Between a robot's upper arm and forearm, this body holds two drives at right angles, and each kilogram of it costs the shoulder about 6 N m; 400 a year. From the elbow axis (y along it, x forward, z up), a reducer case seats at y = −70 with a 118 mm pilot and sixteen M6 on a 133 mm circle, peak 490 N m, and its 130 mm motor at y = −6 with a 110 mm spigot; the forearm's roll unit lies along x at z = 155, seated at x = 160 with a 64 mm pilot and twelve M4 on a 77 mm circle, under 120 N m of bending, and its belt motor, 60 mm square, at y = 74, z = 126. Cables enter from the right by a 42 mm way on the roll axis at x = 0, and the upper arm's buffers push with about 8 kN, averaged over their stroke, on faces 80 to 110 mm from the elbow axis, 64° ahead of upright and 29° behind it.

Weight rules out iron, and the closed rooms for two drives ask for cores, so it is a sand casting in A356 with walls of about 7 mm, parted through the roll axis.

A drum round the elbow axis holds the reducer, and a web carries the barrel above it. The reducer's pilot and a smaller bore behind it are cut in one set-up; the motor's seat is then centred from that bore on the other side.

The roll unit sits on a bulkhead 14 mm thick. With 120 N m of bending, the most loaded M4 sees 4 × 120 / (12 × 0.077) = 520 N, which is little beside its preload. The barrel bulges to y = 114 for the belt motor, and its rear is open, so motor and belt go in from there.

For the buffers there are two lugs on the arm's side: a hollow hood ahead and a solid one behind.

The part in CadQuery (millimetres):

```python
"""Elbow housing."""

import math
import cadquery as cq

ELBOW_RISE = 155
DRAFT = 1.2  # degrees, on the walls of sand castings
STOCK = 3
LEAD = 0.5
PITCH = {3: 0.5, 4: 0.7, 5: 0.8, 6: 1, 8: 1.25, 10: 1.5, 12: 1.75}
CLEAR = {3: 3.4, 4: 4.5, 5: 5.5, 6: 6.6, 8: 9, 10: 11, 12: 13.5}
HEAD = {3: 5.5, 4: 7, 5: 8.5, 6: 10, 8: 13, 10: 16, 12: 18}
GASKET_GAP = 1
GROMMET_LIP = 3
MARK_D, MARK_L = 3, 10  # the zero marks: a notch or hole on each side of a joint, which one pin lines up

PILOT_D, PILOT_L, CASE_CIRCLE, CASE_M, CASE_GRIP = 118, 9, 133, 6, 36  # the cycloidal reducer: compact size 25 at J3
CASE_BOLTS = 16
MOTOR_FACE, GREASE_ROOM, GREASE_Z = 64, 45, 25  # above the reducer's seat
PLUG_M = 8
FINE = 1
SEAL_D = 55
SEAL_W = 8
SEAL_LIP = 46
FRAME, CORNER_R, SPIGOT_D, SPIGOT_L, MOTOR_CIRCLE, MOTOR_M, MOTOR_BOLTS = 130, 23, 110, 5, 145, 8, 4  # the servo motor
TURRET_WALL = 8
PORT_D = 42
J3_SEAT = -70
BARREL_R, BARREL_END, BARREL_NOSE, ELBOW_WALL = 67, 203, 63, 7
ELBOW_BACK = -53
ELBOW_FRONT = 142
ELBOW_FLOOR = 85
ELBOW_SIDE = 114
ROOF = 26
J3_DRUM = (81, 78.5)
WEB = [(-50, 92), (140, 92), (141, 76), (64, -42), (-50, 20)]
HOOD_R, HOOD_FROM, HOOD_TO, HOOD_Y, HOOD_WALL = (80, 110), 29, 64, -110, 6
BACK_STOP_FROM, BACK_STOP_TO, BACK_STOP_Y = -HOOD_FROM, -8, -108  # a lug in the hood's track, which stops J3 backward while the harness is still clear of the upper arm
ELBOW_PORT_D, ELBOW_PORT_Y = 62, -78
PADS_X, PAD_SPAN, PAD_D, PAD_TOP = (-30, 121), 36, 24, 224
ELBOW_SCREWS = [(107, 93), (-60, 93), (107, 170), (0, 214), (-52, 184), (-10, 92)]
ELBOW_BOSS, ELBOW_STOP = 13, 8  # the cover bears on a stop round each screw, not on its gasket
J4_SEAT = 160
J4_BULKHEAD = 146
J4_PILOT = 64
J4_RING_D = 110
J4_FIXED_CIRCLE = 77
J4_BOLTS = 12
J4_PLATE_X = 98
J4_BOSSES = [(50, 173), (85, 164), (28, 107)]
JUNCTION_X = 24
JUNCTION_SCREWS = (104, 199)
JUNCTION_LUG = 11
ELBOW_EARTH_X, ELBOW_EARTH = 64, (-48, 163)  # a lug on the right wall, for the earth lead
J3_LEAD_WAY, J3_LEAD_WAY_D, USER_AT, USER_D, USER_SPOT = (-35, 147), 26, (-38, 112), 16, (22, 2)  # in the left wall
BELT_WINDOW_AT, BELT_WINDOW, BELT_COVER, BELT_COVER_SCREWS = (115, 130), (26, 48), (40, 74), [(0, -31), (0, 31)]  # in the left wall


def polar(r, angle):
    return r * math.cos(math.radians(angle)), r * math.sin(math.radians(angle))


def ring(d, count, start=0):
    return [polar(d / 2, start + 360 * k / count) for k in range(count)]


def flipped(plane):
    return cq.Plane(plane.origin, plane.xDir, plane.zDir * -1)


def offset(plane, distance):
    return cq.Plane(plane.origin + plane.zDir * distance, plane.xDir, plane.zDir)


def level(z):
    return cq.Plane((0, 0, z), (1, 0, 0), (0, 0, 1))


def side(y, x=0, z=0):
    """Looks to -y; its coordinates are x and z."""
    return cq.Plane((x, y, z), (1, 0, 0), (0, -1, 0))


def front(x, y=0, z=0):
    """Looks to +x; its coordinates are y and z."""
    return cq.Plane((x, y, z), (0, 1, 0), (1, 0, 0))


def behind(plane, points):
    """The same plane and points, seen from the other side."""
    return flipped(plane), [(u, -v) for u, v in points]


def rectangle(w, h, r=0, x=0, y=0):
    sketch = cq.Sketch().push([(x, y)]).rect(w, h).reset()
    return sketch.vertices().fillet(r).reset() if r else sketch


def prism(sketch, plane, height):
    """Extrudes a sketch from a plane."""
    return cq.Workplane(plane).placeSketch(sketch).extrude(height)


def drafted(foot, top, plane, height):
    """Joins an outline on a plane to a narrower one above it."""
    return cq.Workplane(plane).placeSketch(foot, top.moved(cq.Location((0, 0, height)))).loft(ruled=True)


def discs(d, points, plane, height):
    return cq.Workplane(plane).pushPoints(points).circle(d / 2).extrude(height)


def slot(length, d, x, y, angle, plane, height):
    """A slot of a length between its centres."""
    return cq.Workplane(plane).pushPoints([(x, y)]).slot2D(length + d, d, angle).extrude(height)


def spindle(profile, plane):
    """Revolves an (r, z) outline about a plane's normal."""
    half = cq.Plane(plane.origin, plane.xDir, plane.yDir * -1)
    return cq.Workplane(half).polyline(profile).close().revolve(360, (0, 0, 0), (0, 1, 0))


def blend(body, feature, r, keep=lambda middle: True):
    """Joins a feature to a body, and fillets the inside corners that it makes."""
    old = cq.Compound.makeCompound(body.edges().vals() + feature.edges().vals())

    def is_new(edge):
        middle = edge.positionAt(0.5)
        return keep(middle) and cq.Vertex.makeVertex(*middle.toTuple()).distance(old) > 1e-3

    return body.union(feature).edges().filter(is_new).fillet(r)


def flat(plane, outline, above=STOCK):
    """Cuts a face down to a plane, inside an outline."""
    return prism(outline, plane, above + 1)


def seat(plane, d, depth, lead=LEAD):
    """A round recess below a plane."""
    r, top = d / 2, 0.01
    mouth = [(r, -lead), (r + lead, 0), (r + lead, top)] if lead else [(r, top)]
    return spindle([(0, -depth), (r, -depth), *mouth, (0, top)], plane)


def holes(plane, points, d, depth, above=0):
    """Holes that go down from a plane. above: metal over the plane that goes with them."""
    return discs(d, points, offset(plane, -depth), depth + above + 0.01)


def tapped(plane, points, m, thread):
    return holes(plane, points, m, thread + 2 * PITCH[m])


def zero_mark(plane, points, depth=MARK_L):
    return holes(plane, points, MARK_D, depth)


J3_IN_ELBOW = cq.Plane((0, J3_SEAT, 0), (-1, 0, 0), (0, 1, 0))
J4_AXIS = front(0, 0, ELBOW_RISE)
J4_BOSS_FACE, J4_BOSS_POINTS = behind(front(J4_PLATE_X), J4_BOSSES)
ELBOW_STOPS, ELBOW_STOP_POINTS = behind(front(ELBOW_BACK - GASKET_GAP), ELBOW_SCREWS)
ELBOW_BACK_FIELD = rectangle(260, 180, 0, 24, -ELBOW_FLOOR - 84)
J4_FIXED_BOLTS = ring(J4_FIXED_CIRCLE, J4_BOLTS, 15)
JUNCTION_HOLES = [(0, z) for z in JUNCTION_SCREWS]
BELT_COVER_SEAT, J3_LEAD_SEAT, USER_SEAT = (flipped(side(ELBOW_SIDE, *at)) for at in (BELT_WINDOW_AT, J3_LEAD_WAY, USER_AT))


def elbow_outline(inset=0):
    """The barrel with its roof and bulge, across the forearm."""
    r, wall, lean = BARREL_R - inset, ELBOW_SIDE - inset, math.tan(math.radians(DRAFT))
    ridge = polar(r, 90 - ROOF)
    crown = polar(r, 135 - ROOF / 2)
    eaves = ELBOW_RISE + ridge[1] - (wall - ridge[0]) * math.tan(math.radians(ROOF))
    return (
        cq.Sketch()
        .arc((-r, ELBOW_RISE), (crown[0], ELBOW_RISE + crown[1]), (ridge[0], ELBOW_RISE + ridge[1]))
        .segment((wall, eaves))
        .segment((wall, ELBOW_FLOOR + inset + lean * wall))
        .segment((0, ELBOW_FLOOR + inset))
        .segment((-r, ELBOW_FLOOR + inset + lean * r))
        .close()
        .assemble()
        .vertices(">X")
        .fillet(3)
        .reset()
    )


def hood_outline(inset=0, start=HOOD_FROM, end=HOOD_TO, narrow=0):
    """narrow: how far the draft has moved each wall inward."""
    inner, outer, turn = HOOD_R[0] + inset + narrow, HOOD_R[1] - inset - narrow, math.degrees(inset / HOOD_R[0])
    a, b = 90 - end + turn, 90 - start - turn
    middle = (a + b) / 2
    inner_turn, outer_turn = (math.degrees(math.asin(narrow / r)) for r in (inner, outer))
    outer_a, outer_b = polar(outer, a + outer_turn), polar(outer, b - outer_turn)
    inner_a, inner_b = polar(inner, a + inner_turn), polar(inner, b - inner_turn)
    return (
        cq.Sketch()
        .arc(outer_b, polar(outer, middle), outer_a)
        .segment(outer_a, inner_a)
        .arc(inner_a, polar(inner, middle), inner_b)
        .segment(inner_b, outer_b)
        .assemble()
        .vertices()
        .fillet(2.5 - narrow)
        .reset()
    )


def hood(y, start=HOOD_FROM, end=HOOD_TO):
    """A drafted lug in the hood's track, from the barrel out to y."""
    height = -y - BARREL_R + 3
    narrow = height * math.tan(math.radians(DRAFT))
    return drafted(hood_outline(0, start, end), hood_outline(0, start, end, narrow), side(-BARREL_R + 3), height)


def elbow_skin():
    lean = math.tan(math.radians(DRAFT))
    p = prism(elbow_outline(), front(ELBOW_BACK - STOCK), ELBOW_FRONT - ELBOW_BACK + STOCK)
    p = p.intersect(
        cq.Workplane(level(0))
        .polyline([(ELBOW_FRONT, 0), (ELBOW_FRONT - lean * 150, 150), (-100, 150), (-100, -150), (ELBOW_FRONT - lean * 150, -150)])
        .close()
        .extrude(300)
    )
    p = p.union(spindle([(0, 100), (BARREL_R, 100), (BARREL_R, BARREL_END - 18), (BARREL_NOSE, BARREL_END), (BARREL_NOSE, BARREL_END + STOCK), (0, BARREL_END + STOCK)], J4_AXIS))
    # drum on J3, and the web that carries the barrel
    p = p.union(cq.Workplane(side(0)).polyline(WEB).close().extrude(BARREL_R - 0.5, taper=DRAFT))
    drum = spindle([(0, -STOCK), (J3_DRUM[1] - 0.5, -STOCK), (J3_DRUM[0], -J3_SEAT), (0, -J3_SEAT)], J3_IN_ELBOW)
    p = blend(p, drum, 2.5, lambda middle: middle.y < 5 - BARREL_R)
    # hooded pocket, back stop, cable port and accessory pads
    p = p.union(hood(HOOD_Y))
    p = p.union(hood(BACK_STOP_Y, BACK_STOP_FROM, BACK_STOP_TO))
    port = spindle([(0, 50), (ELBOW_PORT_D / 2 + 1.5, 50), (ELBOW_PORT_D / 2, -ELBOW_PORT_Y - 1.5), (ELBOW_PORT_D / 2 - 1.5, -ELBOW_PORT_Y), (0, -ELBOW_PORT_Y)], side(0, 0, ELBOW_RISE))
    p = blend(p, port, 4)
    for x in PADS_X:
        p = blend(p, slot(PAD_SPAN, PAD_D, x, 0, 90, level(PAD_TOP), -14), 1.5)
    # stock for the belt cover's face
    w, h, narrow = BELT_COVER[0] + 2, BELT_COVER[1] + 2, STOCK * math.tan(math.radians(10))
    return p.union(drafted(rectangle(w, h, 6), rectangle(w - 2 * narrow, h - 2 * narrow, 6 - narrow), BELT_COVER_SEAT, STOCK))


def elbow_room():
    # The room of the J4 drive and the cables, and the grease room of J3
    wall_x = ELBOW_FRONT - ELBOW_WALL - 2
    p = prism(elbow_outline(ELBOW_WALL), front(ELBOW_BACK - 20), wall_x - ELBOW_BACK + 20)
    r, bore = BARREL_R - ELBOW_WALL - 0.5, J4_RING_D / 2 + 1.5 - STOCK
    p = p.union(spindle([(0, 100), (r, 100), (r, J4_BULKHEAD - STOCK - 4), (r - 4, J4_BULKHEAD - STOCK), (J4_PILOT / 2 - STOCK, J4_BULKHEAD - STOCK), (J4_PILOT / 2 - STOCK, J4_SEAT + STOCK), (bore, J4_SEAT + STOCK), (bore, BARREL_END + 25), (0, BARREL_END + 25)], J4_AXIS))
    pocket = (
        cq.Workplane(side(-ELBOW_WALL - 1))
        .polyline([(30, ELBOW_FLOOR), (131, ELBOW_FLOOR), (131, 76), (72, -10), (30, 40)])
        .close()
        .extrude(BARREL_R - 2 * ELBOW_WALL - 2)
    )
    p = p.union(pocket.cut(cq.Workplane(side(0)).circle(J3_DRUM[0] - 0.5).extrude(BARREL_R)))
    p = p.union(prism(hood_outline(HOOD_WALL).rect(400, 2 * ELBOW_FLOOR, mode="i"), side(-50), 20))
    p = p.union(prism(hood_outline(HOOD_WALL), side(-BARREL_R), -HOOD_Y - BARREL_R + 12))
    p = p.union(discs(PORT_D, [(0, ELBOW_RISE)], side(-45), 45))
    p = p.union(discs(PORT_D + 2 * GROMMET_LIP + 2, [(0, ELBOW_RISE)], side(-45), -ELBOW_PORT_Y - TURRET_WALL - 45))
    for way, z in zip((-1, 1), JUNCTION_SCREWS):
        p = p.cut(slot(24, JUNCTION_LUG, 0, z + 12 * way, 90, front(JUNCTION_X), 15))
    p = p.cut(slot(16, JUNCTION_LUG, ELBOW_EARTH[0] - 8, ELBOW_EARTH[1], 0, front(ELBOW_EARTH_X), 17))
    p = p.cut(discs(ELBOW_BOSS, ELBOW_SCREWS, front(ELBOW_BACK - STOCK), 20))
    p = p.cut(discs(13, J4_BOSSES, front(J4_PLATE_X - STOCK), J4_BULKHEAD - J4_PLATE_X + 2))
    for x in PADS_X:
        p = p.cut(slot(PAD_SPAN, 14, x, 0, 90, level(PAD_TOP - 14), 14))
    # The cored room behind a reducer
    r = PILOT_D / 2
    return p.union(spindle([(0, -12), (r - STOCK, -12), (r - STOCK, PILOT_L + 4), (r - 8, PILOT_L + 9), (r - 8, GREASE_ROOM - 4), (r - 12, GREASE_ROOM), (SEAL_LIP / 2 - STOCK, GREASE_ROOM), (SEAL_LIP / 2 - STOCK, MOTOR_FACE + 12), (0, MOTOR_FACE + 12)], J3_IN_ELBOW))


def grease_outlet():
    """Grease goes in at a reducer's output face, passes its discs and bearings, and comes out of the room behind it, here."""
    r, core, depth = PLUG_M / 2, (PLUG_M - FINE) / 2, 80 - (PILOT_D / 2 - 8) + 2
    mouth = cq.Plane((0, J3_SEAT + GREASE_Z, -80), (1, 0, 0), (0, 0, -1))
    return spindle([(0, -depth), (core, -depth), (core, -12), (r, -12), (r, 2.01), (0, 2.01)], mouth)


def right_cuts():
    # Face and pilot bore for a reducer's case, and the bore behind them from which the motor's seat is centred
    out = flipped(J3_IN_ELBOW)
    case_bolts = ring(CASE_CIRCLE, CASE_BOLTS, 180 / CASE_BOLTS)
    return [
        seat(offset(out, STOCK), 2 * J3_DRUM[1] + 1, STOCK, lead=0),
        seat(out, PILOT_D, PILOT_L + 2, lead=1),
        seat(offset(out, -GREASE_ROOM), SEAL_LIP, 4),
        holes(*behind(J3_IN_ELBOW, case_bolts), CLEAR[CASE_M], CASE_GRIP),
        zero_mark(side(J3_SEAT), [(0, -J3_DRUM[1])]),
    ]


def left_cuts():
    # Face, pilot, seal seat and threads for a 130 frame motor
    face, pilot = offset(J3_IN_ELBOW, MOTOR_FACE), SPIGOT_L + 1
    case_bolts = ring(CASE_CIRCLE, CASE_BOLTS, 180 / CASE_BOLTS)
    return [
        flat(face, rectangle(FRAME + 4, FRAME + 4, CORNER_R + 2), -J3_SEAT - MOTOR_FACE),
        seat(face, SPIGOT_D, pilot),
        seat(offset(face, -pilot), SEAL_D, SEAL_W + 2),
        tapped(face, ring(MOTOR_CIRCLE, MOTOR_BOLTS, 45), MOTOR_M, 16),
        holes(face, case_bolts, HEAD[CASE_M] + 1, MOTOR_FACE - CASE_GRIP, above=2 * STOCK),
        # belt cover and its window
        flat(BELT_COVER_SEAT, rectangle(BELT_COVER[0] + 40, BELT_COVER[1] + 40)),
        flat(offset(BELT_COVER_SEAT, -ELBOW_WALL - 1), rectangle(*BELT_WINDOW, 8), ELBOW_WALL + 1),
        holes(BELT_COVER_SEAT, BELT_COVER_SCREWS, 4, ELBOW_WALL),
        # way of the J3 leads
        seat(J3_LEAD_SEAT, J3_LEAD_WAY_D, ELBOW_WALL + 1, lead=0),
        # user outlet
        holes(USER_SEAT, [(0, 0)], USER_D, ELBOW_WALL),
        seat(USER_SEAT, *USER_SPOT, lead=0),
    ]


def front_cuts():
    # Barrel end, room of the J4 unit, and both faces of the bulkhead with its pilot and screws
    end = offset(J4_AXIS, BARREL_END)
    return [
        flat(end, cq.Sketch().circle(BARREL_R + 15)),
        seat(end, J4_RING_D + 3, BARREL_END - J4_SEAT),
        seat(offset(J4_AXIS, J4_SEAT + STOCK), J4_RING_D, STOCK, lead=0),
        seat(offset(J4_AXIS, J4_SEAT), J4_PILOT, J4_SEAT - J4_BULKHEAD + STOCK + 1),
        seat(flipped(offset(J4_AXIS, J4_BULKHEAD - STOCK)), J4_FIXED_CIRCLE + 10, STOCK, lead=0),
        holes(offset(J4_AXIS, J4_SEAT), J4_FIXED_BOLTS, CLEAR[4], J4_SEAT - J4_BULKHEAD + STOCK),
        zero_mark(end, [(0, BARREL_NOSE + 0.5)], 6),
    ]


def back_cuts():
    gasket_land = ELBOW_BACK_FIELD.copy().push(ELBOW_STOP_POINTS).circle(ELBOW_STOP / 2, mode="s").reset()
    return [
        # cover stops, gasket land and cover screws
        flat(ELBOW_STOPS, ELBOW_BACK_FIELD, STOCK - GASKET_GAP),
        flat(offset(ELBOW_STOPS, -GASKET_GAP), gasket_land, GASKET_GAP),
        tapped(ELBOW_STOPS, ELBOW_STOP_POINTS, 4, 9),
        # motor plate bosses and screws
        holes(offset(J4_BOSS_FACE, STOCK), J4_BOSS_POINTS, 15, STOCK),
        tapped(J4_BOSS_FACE, J4_BOSS_POINTS, 5, 12),
        # junction screws and earth screw
        tapped(*behind(front(JUNCTION_X), JUNCTION_HOLES), 4, 9),
        tapped(*behind(front(ELBOW_EARTH_X), [ELBOW_EARTH]), 5, 12),
    ]


def jig_cuts():
    # J3 grease outlet and accessory pads
    return [
        grease_outlet(),
        tapped(level(PAD_TOP), [(x, y) for x in PADS_X for y in (-PAD_SPAN / 2, PAD_SPAN / 2)], 5, 6),
    ]


result = elbow_skin().cut(elbow_room())
for tool in [*right_cuts(), *left_cuts(), *front_cuts(), *back_cuts(), *jig_cuts()]:
    result = result.cut(tool)
```
